Dust must be kept out of an upward-facing USB-C socket on top of a field drone while nothing is plugged in, and the closure must not get lost in the crop. The socket's mouth is 8.3 x 2.6 mm and lies 0.3 mm below a flat pad of 18.4 x 13.4 mm, long side fore and aft, whose edges slope away into open air. The socket's tongue begins 1.7 mm inside its mouth. The pad's wall is 1.2 mm thick and has two 1.9 mm holes, 6.6 mm ahead of and behind the socket's centre. There is at least 8 mm of free depth under the rear hole and 5 mm under the front one. Users open it with a fingernail, sometimes in gloves, from 0 to 40 °C; 20,000 a year.

One soft piece can seal, snap and hang on by itself, so I press it in silicone, which stays flexible in the cold and gives way for its beads.

A plug of 8.6 x 2.9 mm goes 1.3 mm into the socket, squeezed by 0.15 mm a side. The lid over it is 17.6 x 12.6 mm and 1.6 mm thick, with sloped edges that don't catch. A thin tab stands out 3 mm past the pad's edge, 9.7 mm from the cap's middle. A fingernail gets under it, and a gloved finger can turn it up and pinch it against the thumb; if it stood out by only 0.5 mm, a gloved finger would find nothing to catch.

Two 1.8 mm pegs go through the holes, each with a 2.6 mm bead that snaps under the wall. The rear peg runs on and has a second bead 5 mm further down. When the cap is lifted, the first beads pop out and the last one holds, so that the cap can rise 5 mm and swing aside without coming off. If it were no bigger than the first, 0.35 mm a side over its hole, the pull that frees them could free it too, and the cap would be lost. So the last bead is 3.2 mm, 0.65 mm a side over the hole, and 1 mm thick ahead of its cone. It has a 1.8 mm tail, 10 mm long, by which it is drawn through from inside before the socket's board is fitted. The tail is then cut off at the cone, which ends 7.2 mm under the wall, within the 8 mm that are free there. A bead that holds in a 1.9 mm hole wouldn't strip through a 1.8 mm neck in the mould either, so the mould parts along the two pegs.

CAD program (CadQuery, mm):

```python
"""Port cap, drawn in its place on the drone: x points to the nose, y to the left, z up from the floor. PORT is the middle of the pad's top, over the socket's centre."""

import cadquery as cq

WALL = 1.2
PORT = (80.5, 0, 107.3)
CAP_PEGS, PEG_D, PEG_BEAD, CAP_TRAVEL = 6.6, 1.8, 2.6, 5  # the port cap's snap peg and tether
TETHER_BEAD, TETHER_TAIL = (3.2, 1, 1.2), 10  # the tether's last bead: diameter, thickness, cone; the tail that draws it through


def oblong(length, width, r):
    """A centred rectangle with rounded corners."""
    return cq.Sketch().rect(length, width).vertices().fillet(r)


x, _, z = PORT
cap = cq.Workplane("XY", origin=PORT).placeSketch(oblong(2 * 8.8, 2 * 6.3, 2.8)).extrude(1.6, taper=25)
plug = cq.Workplane("XY", origin=PORT).placeSketch(oblong(2 * 4.3, 2 * 1.45, 1.3)).extrude(-1.6)  # 0.15 a side over the mouth of a USB-C socket, 8.3 x 2.6
tab = cq.Workplane("XY", origin=(x, (5 + 9.7) / 2, z)).placeSketch(oblong(2 * 3, 9.7 - 5, 0.6)).extrude(0.9)  # the tab stands 3 past the pad's edge, for gloves
cap = cap.union(plug).union(tab)

# A bead on each peg snaps under the cover; the rear peg runs on as a tether, about which the lifted cap swings aside.
# The tether's last bead is too big to follow the snap beads out; its tail is cut off at the cone once the cap is fitted
snap = (WALL, PEG_BEAD, 0.3, 0.8)  # depth, diameter, thickness, cone
for way, beads in ((1, [snap]), (-1, [snap, (WALL + CAP_TRAVEL, *TETHER_BEAD)])):
    line = [p for depth, d, thick, cone in beads
            for p in ((PEG_D / 2, -depth), (d / 2, -depth), (d / 2, -depth - thick), (PEG_D / 2, -depth - thick - cone))]
    if way < 0:
        line.append((PEG_D / 2, line[-1][1] - TETHER_TAIL))
    peg = (
        cq.Workplane("XZ", origin=(x + way * CAP_PEGS, 0, z))
        .polyline([(0, 0), (PEG_D / 2, 0), *line, (0, line[-1][1])])
        .close()
        .revolve(360, (0, 0), (0, 1))
    )
    cap = cap.union(peg)

result = cap
```
